On the base of a welding robot a dog slides between two lugs and folds a crush tube if the turret overruns. The dog and both tubes need a rod to run on.

Measured from the middle between the lugs:
- The lugs reach from 146 to 185 on each side. One may be bored through, the other only 17 deep. Their holes and the dog's are bored to suit the rod.
- The crush tubes have a bore of 42 and must slide over it.
- A dog-point screw with a point 8.5 across stands in the through-bored lug, at 165.5.
- In a crash the dog is pushed with 120 kN, 44 mm above the rod's axis, and travels until its middle is 106 from the centre.
- The rod goes in from one end and must come out again after a crash. It stands in the open, in shop dust and splashes.

The push above the axis tilts the dog with 120 × 0.0435 = 5.2 kN m. If the tubes gave no help, the rod would see up to 5.2 × 252 / 292 = 4.5 kN m at the end of the stroke. I use nearly all the room in the tubes, 40 mm across. That gives 4.5 million / 6,283 = about 715 MPa.

Mild steel would bend at a third of this. 42CrMo4 yields at about 750 when quenched and tempered, so it just holds if the dog's friction is left out; a crash test has to confirm it.

The rod is 347 long: flush with the outside of the open lug, and 16 deep in the blind one. Bright bar needs only facing and a 1 mm chamfer at each end to find the holes. One blind hole, 8.5 across and 6 deep, takes the screw's point, so the rod can neither turn nor walk out. Blackening leaves the diameter as it is.

CAD program (OpenSCAD, mm):

```openscad
// Stop rod.

$fn = 96;
eps = 0.01;

OVERRUN = 1;  // J1, J2 and J3 meet their stops so many degrees past their limits

REAR_BOX = [335, 460, 185, 302, 161];  // step, rear, half width of the neck, half width, top
STRIKER_R = 280;
STRIKER_THICK = 60;
STRIKER_STEM = [25, 76];
STOP_ROD = 40;
ROD_SEAT = 16;
DOG = [60, 90, 32];
DOG_TRAVEL = round(STRIKER_STEM[0] + DOG[2] / 2 + (STRIKER_R + STRIKER_THICK / 2) * OVERRUN * PI / 180);
CRUSH_TUBE = [48, 42, 84];  // across, bore, long
LUG_INNER = DOG_TRAVEL + DOG[2] / 2 + CRUSH_TUBE[2];
ROD_LOCK = -(LUG_INNER + REAR_BOX[2]) / 2;

DOG_POINT = [8.5, 6];
STOP_ROD_PROFILE = [
    [0, LUG_INNER + ROD_SEAT],
    [STOP_ROD / 2 - 1, LUG_INNER + ROD_SEAT],
    [STOP_ROD / 2, LUG_INNER + ROD_SEAT - 1],
    [STOP_ROD / 2, 1 - REAR_BOX[2]],
    [STOP_ROD / 2 - 1, -REAR_BOX[2]],
    [0, -REAR_BOX[2]]
];

// A drilled hole, into the work against z.
module bore(d, depth) {
    point = 0.3 * d;
    rotate_extrude()
        polygon([[0, eps], [d / 2, eps], [d / 2, -depth], [0, -depth - point]]);
}

difference() {
    rotate_extrude()
        polygon(STOP_ROD_PROFILE);
    translate([STOP_ROD / 2, 0, ROD_LOCK])
        rotate([0, 90, 0])
            bore(DOG_POINT[0], DOG_POINT[1]);
}
```
